The base of a microscope stand carries the column, the glass stage and all the electrics. Origin: optical axis at bench level, x to the rear, sizes in mm.
- Column foot on the deck at z 40, from x 134; M5 screws from below at (149, ±27) and (166, ±15); cable hole at (169, -4)
- Stop screw, M5, at (146, -16)
- Glass plate 100 x 4, flush with the deck, on a loose seat, 3 thick with a 60 bore; diffuser 66 x 2 beneath, bedded in silicone all round
- LED board, 78 across, top at z 13, M3 at (0, ±35)
- Clip pins, 4 mm, at (55, ±52)
- Potentiometers, M7, at (142, ±73), with locating pegs at (134.2, 73) and (149.8, -73)
- Driver board at z 31, M3 at (95 ±19, ±29)
- Rear wall, z 14: switch opening 19.8 x 13.1 at y -51, M8 socket at y 51
- Bottom cover at z 4, M4 at (-52, ±130) and (170, ±33); feet under it at (-46, ±150) and (162, ±72)
- Carries a 5 kg head on the optical axis; spills must drain through the floor
- 3,000 a year

This is a wide, hollow part with many bosses, and 3,000 a year justifies a die. I pressure die cast it in A380 with 3 mm walls, then machine the seats and holes.

The deck is stiffened by 2 mm ribs reaching down to z 25. At the column bolts it is 6 mm thick, because the head's overhang pulls there. Bosses have draft so that the core withdraws downward. The recess and the lamp well's bore widen upward, and the upper half of the die forms them.

The plate's recess is 101 mm across, which leaves 0.5 mm round the glass. Its floor is at z 33, so seat and plate finish flush. The diffuser sits in a 67 mm step on top of the lamp well's wall, and the LED board screws to the well's open lower end.

A gutter 4 mm wide and 1.5 mm deep leads spills from the diffuser to a 3 mm drain. The seat lies flat over its whole length, and reaches over the outer 3 mm of the diffuser, so a diffuser flush with the floor would shut spills out of it. I sink the diffuser 1 mm below the floor: spills run under the seat's edge and drop 0.5 mm into the gutter. At the gutter's mouth the silicone is wiped off level with the gutter's floor. A collar round the well keeps 1.5 mm of metal under the diffuser's step. The drain runs inside its own boss down to the cover, which keeps this liquid out of the electrics' room. The rear wall has flat seats for switch and socket.

CAD program (build123d, mm):

```python
"""Base."""

from math import hypot, radians, tan
from build123d import *

UP = (Align.CENTER, Align.CENTER, Align.MIN)
CUT, SIDES = Mode.SUBTRACT, (1, -1)
PITCH = {3: 0.5, 4: 0.7, 5: 0.8, 6: 1}
CLEAR = {3: 3.4, 4: 4.5, 5: 5.5}
cover_tap = 9
short_tap = 5.5
core_draft = 2
stock = 0.4
rim_z, deck_z, base_wall, base_rear = 3, 40, 3, 186
foot_plan = (-102, (-62, 176, 25), (104, 138, 8), (126, 93, 30), (base_rear, 93, 26))
deck_plan = (-88, (-19, 152, 35), (90, 129, 8), (120, 77, 40), (183, 77, 22))
skirt_z, skirt_rise = 19, 2  # height at the optical axis, degrees up to the rear
roof_z = deck_z - base_wall
rib_t, rib_z, rib_y, rib_xs = 2, 25, 42, (-58, 62, 128)
plate_t = 4
recess_d = 101
seat_t, seat_rim, light_d = 1.5, 1.5, 60
recess_z = deck_z - plate_t - seat_rim - seat_t
diffuser_d, diffuser_t, well_z, wire_hole = 66, 2, 13, 6
diffuser_sunk = 1  # below the recess's floor, so that spills run under the seat's edge to the gutter
diffuser_z = recess_z - diffuser_sunk - diffuser_t
drain_x, drain_d, gutter_w, gutter_deep = -45, 3, 4, 1.5  # what runs under the plate leaves through the floor
cover_z = rim_z + 1
cover_screws = [(x, s * y) for x, y in ((-52, 130), (170, 33)) for s in SIDES]
feet = [(x, s * y) for x, y in ((-46, 150), (162, 72)) for s in SIDES]
dimmers = [(142, s * 73) for s in SIDES]
dimmer_z = 41.5
dimmer_d = 25
pot_bush = 7
pot_peg_r = 7.8
pot_peg_hole = 3
pot_pegs = [(x - s * pot_peg_r, y) for (x, y), s in zip(dimmers, SIDES)]
panel_x, panel_z, switch_y, socket_y = base_rear - 0.8, 14, -51, 51
switch_w = 19.8
switch_h = 13.1
socket_hole = 8.2
driver_x = 95
driver_z = 31
driver_holes = [(sx * 19, sy * 29) for sx in SIDES for sy in SIDES]
lower_holes = [(0, s * 35) for s in SIDES]
diffuser_seat, pot_hole = diffuser_d + 1, pot_bush + 0.3
posts = [(55, s * 52) for s in SIDES]
post_pin = 4
column_x = 134
column_bolts = [(x, s * y) for x, y in ((15, 27), (32, 15)) for s in SIDES]
cable_x = 35
cable_y = -4
stop_screw_at = (146, -16)
stop_boss_h = 8.5


def rod(d, z0, z1, mode=Mode.ADD):
    with Locations((0, 0, z0)):
        Cylinder(d / 2, z1 - z0, align=UP, mode=mode)


def drafted(d, z0, z1, angle=core_draft, mode=Mode.ADD):
    """A boss or cored hole that is d across at z0 and widens toward z1."""
    wide = d / 2 + abs(z1 - z0) * tan(radians(angle))
    with Locations((0, 0, min(z0, z1))):
        Cone(*((d / 2, wide) if z1 > z0 else (wide, d / 2)), abs(z1 - z0), align=UP, mode=mode)


def tapped(size, depth):
    """A blind tapped hole, downward: the drill goes three pitches past the thread."""
    rod(size, -depth, 0, CUT)
    rod(size - PITCH[size], -depth - 3 * PITCH[size], 0, CUT)


def facing(origin, z_dir, x_dir=None):
    return Plane(origin, x_dir or ((0, 1, 0) if z_dir[0] else (1, 0, 0)), z_dir).location


def base_outline(plan, inset=0):
    apex, *corners = plan
    half = [c[:2] for c in corners]
    other = [(x, -y) for x, y in reversed(half)]
    with BuildSketch() as sketch:
        with BuildLine():
            Polyline(*half, *other)
            ThreePointArc(other[-1], (apex, 0), half[0])
        make_face()
        for x, y, r in corners:
            fillet([v for v in sketch.vertices() if hypot(v.X - x, abs(v.Y) - y) < 0.1], r)
        if inset:
            offset(amount=-inset)
    return sketch.sketch.face()


def base_body(inset=0):
    """The skirt and the sloping hand rest above it; with an inset, the room inside."""
    rim = Pos(0, 0, rim_z) * base_outline(foot_plan, inset * 0.9)
    skirt = Pos(0, 0, skirt_z - inset / 2) * Rot(0, -skirt_rise, 0) * base_outline(foot_plan, 0.6 + inset * 1.05)
    deck = Pos(0, 0, deck_z - inset) * base_outline(deck_plan, inset * 0.7)
    with BuildPart() as part:
        loft([rim, skirt, deck], ruled=True)
        if not inset:
            fillet([e for e in part.edges() if rim_z + 1 < e.bounding_box().min.Z < deck_z - 1], 7)
            fillet(part.faces().sort_by(Axis.Z)[-1].edges(), 4)
    return part.part


def base_room():
    """What the core of the die forms: the room under the deck, less ribs, bosses and the lamp well."""
    with BuildPart() as part:
        add(base_body(base_wall))
        with Locations(*dimmers):
            drafted(21, roof_z, rib_z, 12)
        with BuildSketch(Plane.XY.offset(rib_z)):
            with Locations((0, rib_y), (0, -rib_y)):
                Rectangle(400, rib_t)
            with Locations(*[(x, 0) for x in rib_xs]):
                Rectangle(rib_t, 400)
        extrude(amount=deck_z - rib_z, taper=-core_draft, mode=CUT)
        drafted(recess_d + 5, recess_z - 3.5, deck_z, mode=CUT)
        drafted(light_d + 7, well_z, deck_z, mode=CUT)
        drafted(diffuser_seat + 6, diffuser_z - 1.5, deck_z, mode=CUT)  # collar under the diffuser's step
        with Locations(*lower_holes):
            drafted(7.5, well_z, deck_z, mode=CUT)
        with Locations((drain_x, 0)):
            drafted(7, cover_z, deck_z, 1.2, CUT)
        with Locations(*cover_screws):
            drafted(7.5, cover_z, deck_z, 1.2, CUT)
        with Locations(*feet):
            drafted(5, cover_z, deck_z, 1.2, CUT)
        with Locations(*[(driver_x + x, y) for x, y in driver_holes]):
            drafted(6.5, driver_z, deck_z, mode=CUT)
        with Locations(*posts):
            drafted(8, rib_z, deck_z, mode=CUT)
        with Locations(*[(column_x + x, y) for x, y in column_bolts]):
            drafted(11, roof_z - 3, deck_z, mode=CUT)
        with Locations(stop_screw_at):
            drafted(10, deck_z - stop_boss_h, deck_z, mode=CUT)
        with Locations((panel_x - base_wall, socket_y, panel_z - 8)):  # flat seat of the socket's nut
            Box(base_wall, 17, deck_z, align=(Align.MIN, Align.CENTER, Align.MIN), mode=CUT)
    return part.part


def base_outside():
    with BuildPart() as part:
        add(base_body())
        with Locations(*dimmers):
            drafted(dimmer_d + 2, dimmer_z, rib_z + 1, 16)
        drafted(recess_d - 2 * stock - 0.5, recess_z + stock, deck_z, mode=CUT)
        drafted(light_d + 1, well_z, deck_z, mode=CUT)
    return part.part


def panel_openings(length):
    """The flat seats of switch and socket in the rear wall, and the switch's window."""
    with BuildPart() as part:
        with BuildSketch(Plane.YZ.offset(panel_x)):
            with Locations((switch_y, panel_z)):
                RectangleRounded(switch_w + 6, switch_h + 5, 2)
            with Locations((socket_y, panel_z)):
                Circle(6)
        extrude(amount=length)
        with BuildSketch(Plane.YZ.offset(panel_x)):
            with Locations((switch_y, panel_z)):
                RectangleRounded(switch_w, switch_h, 0.5)
        extrude(amount=-5)
    return part.part


with BuildPart() as part:
    add(base_outside())
    add(base_room(), mode=CUT)
    rod(recess_d, recess_z, deck_z, CUT)
    rod(diffuser_seat, diffuser_z, deck_z, CUT)
    with BuildSketch(Plane.XY.offset(recess_z)):
        SlotCenterPoint(((drain_x - light_d / 2) / 2, 0), (drain_x, 0), gutter_w)
    extrude(amount=-gutter_deep, mode=CUT)
    for places, d in (([(drain_x, 0)], drain_d), (posts, post_pin), (dimmers, pot_hole), (pot_pegs, pot_peg_hole), ([stop_screw_at], 5),
                      ([(column_x + x, y) for x, y in column_bolts], CLEAR[5]), ([(column_x + cable_x, cable_y)], wire_hole)):
        with Locations(*places):
            rod(d, rim_z, dimmer_z, CUT)
    with Locations(*[facing((x, y, cover_z), (0, 0, -1)) for x, y in cover_screws]):
        tapped(4, cover_tap)
    with Locations(*[facing((driver_x + x, y, driver_z), (0, 0, -1)) for x, y in driver_holes], *[facing((x, y, well_z), (0, 0, -1)) for x, y in lower_holes]):
        tapped(3, short_tap)
    add(panel_openings(base_wall), mode=CUT)
    with Locations(facing((panel_x, socket_y, panel_z), (1, 0, 0))):
        rod(socket_hole, -5, 0, CUT)

result = part.part
```
